An inspection camera looks out through the middle of a ring of lamps. Lamp light that travels inside the glass would fog the picture, so the lens needs an opaque wall round it and a small pane of its own.

Distances run forward from the lamp board's front face.

- Lens barrel: 12 mm across, ends at 3.0 mm.
- Lamp window: a glass ring with a 16.1 mm hole, from 2.5 to 5.5 mm. The part is bonded into it.
- Lens pane: sapphire, 14 mm across, 2 mm thick, bonded into the part from the front.
- The part must not press on the lamp board. The camera's front rim is at 7 mm.
- Sewage and immersion outside. 40 a year.

The part is a small stepped tube, turned from 6061-T6 and anodised dark grey so that it reflects little light toward the lens.

Its outside is 16 mm, which leaves 0.05 mm all round for adhesive in the glass ring. It runs from 0.2 to 6.0 mm. The rear gap keeps it off the lamp board, yet is too narrow to pass much light. The front stands 0.5 mm proud of the window, so no light crosses from glass to glass, and stays 1 mm behind the camera's rim.

The rear bore is 12.6 mm and clears the lens barrel by 0.3 mm. From 3.5 mm forward it opens to 14.1 mm for the pane. The ledge between them, 0.75 mm wide, carries the pane against outside pressure and holds it 0.5 mm ahead of the barrel. The pane then lies 0.5 mm below the front edge, which guards it from scratches.

A wall of 0.95 mm remains round the pane.

The part in OpenSCAD (millimetres):

```openscad
// Lens baffle. It passes through the lamps' window and holds the lens's own pane, so that no lamp light reaches the lens through the glass.
//
// z points forward, and the lamp board's front face lies at z = 81.

$fn = 96;

BOARD_T = 1.6;
LAMP_HOLE_R = 6.5;
CAMERA_FRONT = 70;
LAMP_SEAT = 79.4;
BAFFLE_D = 16;
PANE_D = 14;

WINDOW_SEAT = 13.5;
WINDOW_T = 3;

back = LAMP_SEAT + BOARD_T + 0.2;
seat = CAMERA_FRONT + WINDOW_SEAT + 1;  // seat of the pane
front = CAMERA_FRONT + WINDOW_SEAT + WINDOW_T + 0.5;

r = BAFFLE_D / 2;
bore = LAMP_HOLE_R - 0.2;
pane = PANE_D / 2 + 0.05;
chamfer = 0.3;

// The half section, from (radius, place along the axis).
rotate_extrude()
    polygon([
        [bore + chamfer, back],
        [r - chamfer, back],
        [r, back + chamfer],
        [r, front],
        [pane, front],
        [pane, seat],
        [bore, seat],
        [bore, back + chamfer]
    ]);
```
